A robot's elbow joins lower arm and rolling forearm. Origin on the elbow axis, y along it, x forward, z up; mm.

- Swings between cheeks at y = ±75.
- Elbow reducer's output at y = 48: spigot 22, eight M6 on 35, dowel 5 at x = 22. Its 72 body enters from +y through a 90 × 8 seal.
- At −y: bearing 50 × 65 × 7 and seal 65 × 8.
- Roll reducer's output, 62 across, at x = 70, z = 40: eight M4 on 46 (36° steps, ±y free), dowel 4 at y = 23, passage 38. Forearm starts at x = 73.
- Motor inside, 60 square, from x = 8 back, centred at z = −9. Its plate: M5 at x = 11, (y, z) = (±35, 60), (0, 75).
- Rear cover at x = −56: M4 at (±35, 86), (±53.5, 22), (±44, −34).
- Top, z = 101: M8 at x = −42 and −4, y = ±25; M16 socket at x = −23.
- Zero key, 2 wide: enters the rim of the −y end at x = −50, z = 0, and the nose's rim at y = 50, z = 40.
- 130 N m peak; IP67; 3,000 a year.

The housing has to hold two reducers square to each other, enclose a motor and stay light. At 3,000 a year I cast it in A356 in a metal die round a sand core, heat-treat it, mill the fits and paint the outside. Walls are 4.5 mm.

The drum is 100 mm across and 147 long, which leaves 1.5 mm to each cheek. Round the 90 mm seal seat about 4 mm of metal remains at the mouth.

The elbow reducer bolts to a 7 mm wall inside the drum. Friction carries the torque: 130 / (8 × 0.0175 × 0.15) = 6.2 kN a screw, within reach of a class 12.9 M6. The wall ends at y = 41 and the motor at y = 30, so 11 mm is left for a 3 mm steel ring and the screw heads.

The roll reducer sits on a 10 mm wall in the nose, in a 2 mm deep register. The plate's posts grow from that wall, and the cover's bosses run along the sides. The back is left open, so the motor can go in and the core has a wide support.

The part in FreeCAD (millimetres):

```python
"""Elbow housing. Joint U is the elbow and R the forearm's roll; S, L and B are the arm's other joints, which don't shape this part."""

import math
import FreeCAD as App
import Part
from FreeCAD import Vector

X, Y, Z = Vector(1, 0, 0), Vector(0, 1, 0), Vector(0, 0, 1)
SIDES = (-1, 1)
ELBOW_RISE = 40
STOCK, WALL, DRAFT = 1.5, 5, 2  # on cast faces that are machined; round the support bearing; degrees
PRINT = 20  # length of a core print
LEAD_IN = 0.5
GRIP = 0.02
ZERO_W, ZERO_DEPTH, ZERO_LENGTH = 2, 2, 3  # a slot or hole on each side of a joint's seam; a key that enters both sets its zero
PITCH = {4: 0.7, 5: 0.8, 8: 1.25}
CLEAR = {4: 4.5, 6: 6.6}
PORT_D = 16
DRUM_HALF = 73.5
CHEEK_PAD = 83
BOSS_R = 6
HUB_BEARING, HUB_SEAL_W, HUB_SHOULDER = (50, 65, 7), 8, 61  # 6810
ELBOW_R, ELBOW_BACK, NOSE_X = 50, -56, 72
ELBOW_ROWS = [(-60, 60, -55, 99, 3.8), (-38, 60, -57, 100, 3.8), (-16, 61, -55, 100, 3.6), (4, 61, -45, 100, 3.2), (24, 60, -28, 100, 2.6),
              (44, 57, -18, 97, 2.1), (60, 53, -13, 93, 2), (76, 50, -10, 90, 2)]
ELBOW_WALL = 4.5
ELBOW_SCREWS = [(s * y, z) for s in SIDES for y, z in ((35, 86), (53.5, 22), (44, -34))]
CREST = [(7, 28, 60, 97, 5), (12, 30, 60, 108, 6), (62, 20, 60, 91, 2.5)]  # ridge on the nose
TOP_Z = 101
ACCESSORY = [(x, s * 25) for x in (-42, -4) for s in SIDES]  # four M8, 15 deep
SOCKET_X, SOCKET_PAD = -23, 26  # user socket on top
MARK_PAD = (60, 24, 22, 14, 54)  # plain raised pad on the -y side: x, z, length, height, distance of its face from the middle
R_PLATE_X, R_PLATE_SCREWS = 8, [(-35, 60), (35, 60), (0, 75)]
TUBE_R = 50
FLAT_20 = dict(out_d=62, out_pcd=46, out_m=4, passage=38)
EIGHT = [22.5 + 45 * k for k in range(8)]  # where the output's screws lie, in degrees
SIZE_25 = dict(flange=12, out_pcd=35, out_m=6, dowel=(44, 5), spigot=22, reach=47)
SEAL_W = 8
PRESSURE_RINGS = dict(U=14, R=9)  # width of the steel under the output's screw heads
MOTOR_PLATE = 3
POST_R = 7

R_SEAT, R_WALL = Vector(NOSE_X - 2, 0, ELBOW_RISE), 10
U_SEAT, U_WALL = Vector(0, CHEEK_PAD + SIZE_25["flange"] - SIZE_25["reach"], 0), 7
U_MOUTH, U_SEAL, U_ROOM = DRUM_HALF - U_SEAT.y, 90, 84  # depth of the drum's mouth; the seal's outside; bore behind it


def facing(at, way, across=None):
    """The placement at a point whose z axis looks along way, and its x axis along across."""
    if across is None:
        across = Y if way.x else X
    return App.Placement(at, App.Rotation(across, way.cross(across), way, "ZXY"))


def ring(place, pcd, angles):
    """Points on a bolt circle."""
    turns = [math.radians(angle) for angle in angles]
    return [place.multVec(Vector(pcd / 2 * math.cos(t), pcd / 2 * math.sin(t), 0)) for t in turns]


def band(circles, inset=0):
    """The wire of a band that runs anticlockwise round circles (x, y, radius), set in by inset."""
    rounds = [(Vector(x, y, 0), r - inset) for x, y, r in circles]
    normals = []
    for (a, ra), (b, rb) in zip(rounds, rounds[1:] + rounds[:1]):
        normals.append(math.atan2((b - a).y, (b - a).x) - math.acos((ra - rb) / (b - a).Length))
    on = lambda k, t: rounds[k][0] + Vector(math.cos(t), math.sin(t), 0) * rounds[k][1]
    edges = []
    for k in range(len(rounds)):
        start, end = normals[k - 1], normals[k]
        sweep = (end - start) % math.tau
        edges.append(Part.Arc(on(k, start), on(k, start + sweep / 2), on(k, end)).toShape())
        edges.append(Part.makeLine(on(k, end), on((k + 1) % len(rounds), end)))
    return Part.Wire(edges)


def rounded(width, height, radius, x=0, y=0):
    """Circles for the band of a rectangle with round corners."""
    return [(x + a * (width / 2 - radius), y + b * (height / 2 - radius), radius) for a, b in ((1, -1), (1, 1), (-1, 1), (-1, -1))]


def spline_poles(points, start, end):
    """Poles of the cubic spline through evenly timed points, with the given speeds at its ends."""
    last = len(points) - 1
    ways = [start] + [Vector(0, 0, 0)] * (last - 1) + [end]
    for _ in range(40):  # settles the speeds at which the curvature runs on through each point
        for k in range(1, last):
            ways[k] = ((points[k + 1] - points[k - 1]) * 3 - ways[k - 1] - ways[k + 1]) * 0.25
    before = [p - w * (1 / 3) for p, w in zip(points, ways)]
    after = [p + w * (1 / 3) for p, w in zip(points, ways)]
    return [points[0], after[0], *[before[k] * 2 - after[k - 1] for k in range(1, last)], before[last], points[last]]


def section(x, half, low, high, fullness, inset=0):
    """A full oval across the x axis, from its lowest point; both halves lean in from the middle, for draft."""
    half, mid, tall, lean = half - inset, (low + high) / 2, (high - low) / 2 - inset, 0.025
    edges = []
    for side in (1, -1):
        fine = []
        for k in range(401):
            t = k * math.pi / 400
            w = half * math.sin(t) ** (2 / fullness) if 0 < k < 400 else 0
            fine.append(Vector(x, side * w, mid - (tall - lean * w) * math.copysign(abs(math.cos(t)) ** (2 / fullness), math.cos(t))))
        run = [0]
        for a, b in zip(fine, fine[1:]):
            run.append(run[-1] + (b - a).Length)
        step = run[-1] / 12
        points = [fine[0]]
        for k in range(1, 12):
            i = sum(r <= step * k for r in run) - 1
            points.append(fine[i] + (fine[i + 1] - fine[i]) * ((step * k - run[i]) / (run[i + 1] - run[i])))
        points.append(fine[-1])
        start, end = [Vector(0, way * side, lean) * (step / math.hypot(1, lean)) for way in (1, -1)]
        poles = spline_poles(points, start, end)[::side]  # one half runs up, the other down
        curve = Part.BSplineCurve()
        curve.buildFromPolesMultsKnots(poles, [4] + [1] * 11 + [4], [float(k) for k in range(13)], False, 3)
        edges.append(curve.toShape())
    return Part.Wire(edges)


def turned(profile, place):
    """Revolves a profile of (radius, height) about the placement's z axis."""
    points = [Vector(r, 0, h) for r, h in profile]
    face = Part.Face(Part.makePolygon(points + points[:1]))
    return face.revolve(Vector(0, 0, 0), Z, 360).transformed(place.toMatrix())


def boss(place, circles, height, draft=DRAFT):
    """A pad whose top is the band on the placement; it widens toward its root, height below."""
    root = band(circles, -height * math.tan(math.radians(draft)))
    root.translate(Vector(0, 0, -height))
    return Part.makeLoft([root, band(circles)], True, True).transformed(place.toMatrix())


def post(place, radius, height):
    """A round boss whose top lies at the placement and looks along its z axis."""
    root = radius + height * math.tan(math.radians(DRAFT / 2))
    return turned([(0, -height), (root, -height), (radius, 0), (0, 0)], place)


def holes(points, way, d, depth, kind="drill"):
    """Tools for a group of holes that open along way."""
    r = d / 2
    profile = [(0, 0), (r, 0), (r, -depth), (0, -depth)]
    if kind == "bore":
        profile[1:2] = [(r + LEAD_IN, 0), (r, -LEAD_IN)]
    if kind == "tap":
        core, floor = r - PITCH[d] / 2, -depth - 3 * PITCH[d]
        profile[3:] = [(core, -depth), (core, floor), (0, floor)]
    return [turned(profile, facing(p, way)) for p in points]


def skim(points, way, d):
    """Spot faces: take the stock off above the points."""
    return holes([p + way * (2 * STOCK) for p in points], way, d, 2 * STOCK)


def zero_slot(place, radius, side):
    """Notches the rim of a round face."""
    circles = [(side * r, 0, ZERO_W / 2) for r in (radius + ZERO_W, radius - ZERO_DEPTH + ZERO_W / 2)]
    slot = Part.Face(band(circles)).extrude(Vector(0, 0, ZERO_LENGTH + 1))
    slot.translate(Vector(0, 0, -ZERO_LENGTH))
    return slot.transformed(place.toMatrix())


def support_holes():
    """The seat of the support bearing and its seal, in the cable-side end of a drum."""
    at = [Vector(0, -DRUM_HALF, 0)]
    depth = HUB_SEAL_W + 1 + HUB_BEARING[2]
    return holes(at, -Y, HUB_BEARING[1] - GRIP, depth, "bore") + holes(at, -Y, HUB_SHOULDER, depth + WALL + 1)


def support_core(radius):
    """The cored room of a drum, which leaves a collar for the support bearing."""
    end, collar, hole = DRUM_HALF - WALL - 1, DRUM_HALF - HUB_SEAL_W - 1 - HUB_BEARING[2] - WALL, HUB_SHOULDER / 2 - STOCK
    outer = HUB_BEARING[1] / 2 + WALL + 1
    return turned([(0, -45), (radius, -45), (radius - 1, end), (outer, end), (outer, collar), (hole, collar), (hole, DRUM_HALF + PRINT), (0, DRUM_HALF + PRINT)],
                  facing(Vector(0, 0, 0), -Y))


def socket_core():
    """The cored room in front of the output's wall and its print, and the neck that joins it to the core behind the wall."""
    wide, slim, step = U_SEAL / 2 - STOCK, U_ROOM / 2 - STOCK, U_MOUTH - SEAL_W + 1
    neck, back = SIZE_25["spigot"] / 2 - STOCK, -U_WALL - 2 * STOCK
    return turned([(0, U_MOUTH + PRINT), (wide, U_MOUTH + PRINT), (wide, step), (slim, step), (slim, STOCK), (neck, STOCK), (neck, back), (0, back)],
                  facing(U_SEAT, Y))


def socket_wall(radius):
    """The output's wall, and the drum in front of it, which stand in a core."""
    low, high = -U_WALL - STOCK, U_MOUTH + STOCK
    return turned([(0, low), (radius + 1, low), (radius + 1, high), (0, high)], facing(U_SEAT, Y))


def drum(radius, half):
    """A barrel along y, with stock on its ends and draft from its middle."""
    end, lean = half + STOCK, half * math.tan(math.radians(0.7))
    return turned([(0, -end), (radius - lean, -end), (radius, 0), (radius - lean, end), (0, end)], facing(Vector(0, 0, 0), Y))


R_POSTS = [Vector(R_PLATE_X + MOTOR_PLATE, y, z) for y, z in R_PLATE_SCREWS]
ELBOW_TOPS = [Vector(x, y, TOP_Z) for x, y in ACCESSORY]
SOCKET_AT = Vector(SOCKET_X, 0, TOP_Z)
TOP_BED = rounded(62, 76, 8, SOCKET_X)  # milled over the pads on top


def elbow_loft(inset):
    """The body, or the room in it; the wall is measured square to the sloping nose."""
    rows = [section(x, half, low + inset * (0.25 if 20 < x < 60 else 0), high, n, inset) for x, half, low, high, n in ELBOW_ROWS]
    return Part.makeLoft(rows, True, False, False, 8)


def elbow_skin():
    """A drum on the U axis under a body that narrows to the round nose on the R axis."""
    x, z, length, height, half = MARK_PAD
    pads = [drum(ELBOW_R, DRUM_HALF)]
    for along, across in ACCESSORY[1::2]:
        pads.append(boss(facing(Vector(along, 0, TOP_Z + 2 * STOCK), Z), [(0, -across, 7.7), (0.7, 0, 7.7), (0, across, 7.7), (-0.7, 0, 7.7)], 13, draft=8))
    pads.append(post(facing(SOCKET_AT + Z * (2 * STOCK), Z), SOCKET_PAD / 2, 8))
    pads.append(Part.makeLoft([section(*row) for row in CREST], True, True))
    pads.append(boss(facing(Vector(x, -half, z), -Y), rounded(length, height, 2), 14, draft=8))
    skin = elbow_loft(0)
    for pad in pads:
        skin = skin.fuse(pad)
    return skin


def elbow_core():
    """The room inside, with the prints that reach out of it."""
    wall_x = R_SEAT.x - R_WALL - 1
    core = elbow_loft(ELBOW_WALL).cut(Part.makeBox(40, 200, 300, Vector(wall_x, -100, -100)))
    core = core.fuse(support_core(ELBOW_R - ELBOW_WALL))
    core = core.cut(socket_wall(ELBOW_R))
    core = core.fuse(socket_core())
    core = core.fuse(Part.makeCylinder(FLAT_20["passage"] / 2 - STOCK, PRINT + 16, Vector(wall_x - 1, 0, ELBOW_RISE), X))
    posts = [post(facing(p - X * STOCK, -X), POST_R - 1, wall_x - R_PLATE_X) for p in R_POSTS]
    posts += [post(facing(Vector(ELBOW_ROWS[0][0], y, z), -X, Vector(0, y, z - ELBOW_RISE)), BOSS_R, 18) for y, z in ELBOW_SCREWS]
    posts += [post(facing(p - Z * 23, -Z), 7.5, 18) for p in ELBOW_TOPS]
    return core.cut(posts)


behind = [*skim(R_POSTS, -X, 2 * (POST_R - 1) + 2), *holes(R_POSTS, -X, 5, 11, "tap"),
          *holes([Vector(ELBOW_BACK, y, z) for y, z in ELBOW_SCREWS], -X, 4, 9, "tap")]

r_face, r_depth = facing(R_SEAT, X), R_WALL + STOCK
nose = [*holes([Vector(NOSE_X, 0, ELBOW_RISE)], X, FLAT_20["out_d"], NOSE_X - R_SEAT.x, "bore"),
        *holes([R_SEAT], X, FLAT_20["passage"], r_depth, "bore"),
        *holes(ring(r_face, FLAT_20["out_pcd"], [36 * k for k in (1, 2, 3, 4, 6, 7, 8, 9)]), X, CLEAR[FLAT_20["out_m"]], r_depth),
        *holes(ring(r_face, FLAT_20["out_pcd"], [0]), X, FLAT_20["out_m"] - GRIP, r_depth)]

# The seal's seat in the drum's mouth, the room down to the output's wall, and the holes through that wall
u_face, u_depth = facing(U_SEAT, Y), U_WALL + STOCK
belt_side = [*holes([U_SEAT + Y * U_MOUTH], Y, U_SEAL, SEAL_W + 0.5, "bore"),
             *holes([U_SEAT + Y * (U_MOUTH - SEAL_W)], Y, U_ROOM, U_MOUTH - SEAL_W),
             *holes([U_SEAT], Y, SIZE_25["spigot"], u_depth, "bore"),
             *holes(ring(u_face, SIZE_25["out_pcd"], EIGHT), Y, CLEAR[SIZE_25["out_m"]], u_depth),
             *holes(ring(u_face, SIZE_25["dowel"][0], [0]), Y, SIZE_25["dowel"][1] - GRIP, u_depth)]

above = [*holes([SOCKET_AT], Z, PORT_D, 8), *holes(ELBOW_TOPS, Z, 8, 15, "tap")]

# The spot faces for the pressure rings, on the far side of the outputs' walls
ring_seats = [*skim([R_SEAT - X * R_WALL], -X, FLAT_20["out_pcd"] + PRESSURE_RINGS["R"] + 1),
              *skim([U_SEAT - Y * U_WALL], -Y, SIZE_25["out_pcd"] + PRESSURE_RINGS["U"] + 1)]

slots = [zero_slot(facing(Vector(NOSE_X, 0, ELBOW_RISE), X), TUBE_R, 1),
         zero_slot(facing(Vector(0, -DRUM_HALF, 0), -Y), ELBOW_R, -1)]

bed = Part.Face(band(TOP_BED)).extrude(Vector(0, 0, 3 * STOCK))
bed.translate(Vector(0, 0, TOP_Z))

# The machined ends bound the part along x and y
part = elbow_skin().common(Part.makeBox(NOSE_X - ELBOW_BACK, 2 * DRUM_HALF, 300, Vector(ELBOW_BACK, -DRUM_HALF, -100)))
part = part.cut(elbow_core())
part = part.cut(bed)
part = part.cut(behind + nose + belt_side + support_holes() + above + ring_seats)
part = part.cut(slots)

result = part.removeSplitter()
Part.show(result)
```
